- Fixed half of a contact-free nose seal on a milling spindle; dust and coolant come from the nose side.
- Datum: nose-side face.
- Turning half inside it: 40 mm diameter from 0 to 2 mm, 35.5 mm to 4 mm, 31 mm to 6.5 mm. It is fitted afterwards, from the nose, and reaches 30,000 rpm.
- Surrounding bore: 47.005 mm as fitted.
- A cover's spigot, 42 mm inside, clamps the ring against a bearing's outer ring, whose face begins at 42 mm diameter and 6.5 mm from the datum. The bearing's seal lies inside that diameter.
- Yearly quantity: 200.

This ring has to follow the turning one closely and never touch it. Its bores are 40.5 mm to a depth of 2.5 mm, 36 mm to 4.5 mm, and 31.5 mm beyond. That makes five gaps in series, 0.25 mm radially and 0.5 mm axially in turn. All steps open toward the nose, so one chucking reaches them and the turning ring can enter.

The ring also passes the cover's clamping force to the bearing, so it is 6.5 mm high at its rim. Inside 41 mm the rear face is cut back by 0.5 mm, with a short slope out to 42 mm. It then bears only on the outer ring and clears the bearing's seal.

The outside is 46.96 mm, which slides into the bore by hand; the clamp holds it. Stainless steel 303, turned from bar and ground, resists the coolant.

CAD program (CadQuery, mm):

```python
"""Labyrinth outer ring."""

import cadquery as cq

FRONT_BEARING = (25, 47, 12, 0.6, 6.38, 15)  # 7005
FRONT_OD = FRONT_BEARING[1]
SLIP = 0.04  # play of standing rings
SHOULDER_D = 42
MAZE_D, MAZE_STEP, MAZE_H, MAZE_GAP = (40, 35.5, 31), 2, 6.5, 0.5  # labyrinth steps
MAZE_OUTER = [
    (MAZE_D[0] + MAZE_GAP, 0), (FRONT_OD - SLIP, 0), (FRONT_OD - SLIP, MAZE_H), (SHOULDER_D, MAZE_H),
    (SHOULDER_D - 1, MAZE_H - MAZE_GAP), (MAZE_D[2] + MAZE_GAP, MAZE_H - MAZE_GAP),
    (MAZE_D[2] + MAZE_GAP, 2 * MAZE_STEP + MAZE_GAP), (MAZE_D[1] + MAZE_GAP, 2 * MAZE_STEP + MAZE_GAP),
    (MAZE_D[1] + MAZE_GAP, MAZE_STEP + MAZE_GAP), (MAZE_D[0] + MAZE_GAP, MAZE_STEP + MAZE_GAP)]

result = (
    cq.Workplane("XZ")
    .polyline([(d / 2, z) for d, z in MAZE_OUTER])
    .close()
    .revolve(360, (0, 0, 0), (0, 1, 0))
    .edges(cq.selectors.RadiusNthSelector(-1))
    .chamfer(0.3)
)
```
